Inside a drone's body, three upright ribs on each side need a flat rail along their ledges. It holds the edge of the removable battery tray and keeps the ribs in line.

From the body's axis, the ribs stand at -60°, 0° and +60°. Each has a tab at radius 158, 5 mm long radially, up to 1.2 mm thick and 1.5 mm high. The tray lies on top of the rail, level with the tabs' tips, and is held by two M3 screws from above at radius 158 and ±30°. It comes off for service, and nobody can reach under it with a spanner.

Inside radius 145 the ribs rise to the tray's level; outside 198 they rise again. The pack's weight stands on other supports. The rail holds it sideways: 3.5 kg at 1 g over four screws, 9 N each. 400 a year.

With 9 N a screw, in its own plane, the rail can be light: 1.5 mm phenolic laminate, routed from sheet. The thickness equals the tabs' height, so the tray lies flat on rail and tabs alike.

It is an arc at radius 158, 14 mm wide, from the first rib to the last. Each tab gets a slot 7.4 x 1.4 mm, which leaves room for glue. A slot would take half of the strip's width, so the rail swells there to a round boss of 22 mm. That leaves 22 - 7.4 = 14.6 mm beside the slot, as much as the plain strip. The boss ends at radius 147, clear of the rib's step at 145, and 8 mm fillets lead into it.

At ±30° there are 4.2 mm holes for press-in M3 nuts. They hold themselves, so the tray's screws are worked from above only.

CAD program (FreeCAD, mm):

```python
"""Tray rail."""

import math
import FreeCAD as App
import Part
from FreeCAD import Vector

PLATE = 1.5
BOND = 0.1  # glue line; a plate that is bonded by its edge has a fillet of epoxy on both sides
NUT_HOLE = 4.2
RIB_TAB, RIB_TAB_R = 5, 0.5
LEG_RIB_T = 1.2
TRAY_SCREW_R = 158
TRAY_SCREW_ANGLES = (30, 150, 210, 330)
RAIL_W, RAIL_HALF_ANGLE, RAIL_BOSS_D, RAIL_BLEND = 14, 60, 22, 8  # the bosses make up for the slots

Z = Vector(0, 0, 1)


def sin(angle):
    return math.sin(math.radians(angle))


def cos(angle):
    return math.cos(math.radians(angle))


def polar(radius, angle):
    return Vector(radius * cos(angle), radius * sin(angle), 0)


# the arc ends at the centres of the outer bosses
inner = polar(TRAY_SCREW_R - RAIL_W / 2, -RAIL_HALF_ANGLE)
outer = polar(TRAY_SCREW_R + RAIL_W / 2, -RAIL_HALF_ANGLE)
section = Part.Face(Part.makePolygon([inner, inner + Z * PLATE, outer + Z * PLATE, outer, inner]))
rail = section.revolve(Vector(0, 0, 0), Z, 2 * RAIL_HALF_ANGLE)

boss_angles = (-RAIL_HALF_ANGLE, 0, RAIL_HALF_ANGLE)
bosses = []
for a in boss_angles:
    boss = Part.makeCylinder(RAIL_BOSS_D / 2, PLATE, polar(TRAY_SCREW_R, a))
    if a == 0:
        boss.rotate(polar(TRAY_SCREW_R, a), Z, 90)  # keeps the seam inside the rail
    bosses.append(boss)
rail = rail.multiFuse(bosses).removeSplitter()

corners = [
    e for e in rail.Edges
    if abs(e.CenterOfMass.z - PLATE / 2) < 0.01
    and abs(abs(math.hypot(e.CenterOfMass.x, e.CenterOfMass.y) - TRAY_SCREW_R) - RAIL_W / 2) < 0.01
]
rail = rail.makeFillet(RAIL_BLEND, corners)

# for the tabs of the ribs
x1 = TRAY_SCREW_R - (RIB_TAB + 2 * RIB_TAB_R) / 2
x2 = TRAY_SCREW_R + (RIB_TAB + 2 * RIB_TAB_R) / 2
r = (LEG_RIB_T + 2 * BOND) / 2
slot = Part.Face(Part.Wire([
    Part.LineSegment(Vector(x1, -r, 0), Vector(x2, -r, 0)).toShape(),
    Part.Arc(Vector(x2, -r, 0), Vector(x2 + r, 0, 0), Vector(x2, r, 0)).toShape(),
    Part.LineSegment(Vector(x2, r, 0), Vector(x1, r, 0)).toShape(),
    Part.Arc(Vector(x1, r, 0), Vector(x1 - r, 0, 0), Vector(x1, -r, 0)).toShape(),
])).extrude(Z * PLATE)
cuts = [slot.rotated(Vector(0, 0, 0), Z, a) for a in boss_angles]

cuts += [
    Part.makeCylinder(NUT_HOLE / 2, PLATE, polar(TRAY_SCREW_R, a))
    for a in TRAY_SCREW_ANGLES if cos(a) > 0
]

result = rail.cut(cuts)
Part.show(result)
```
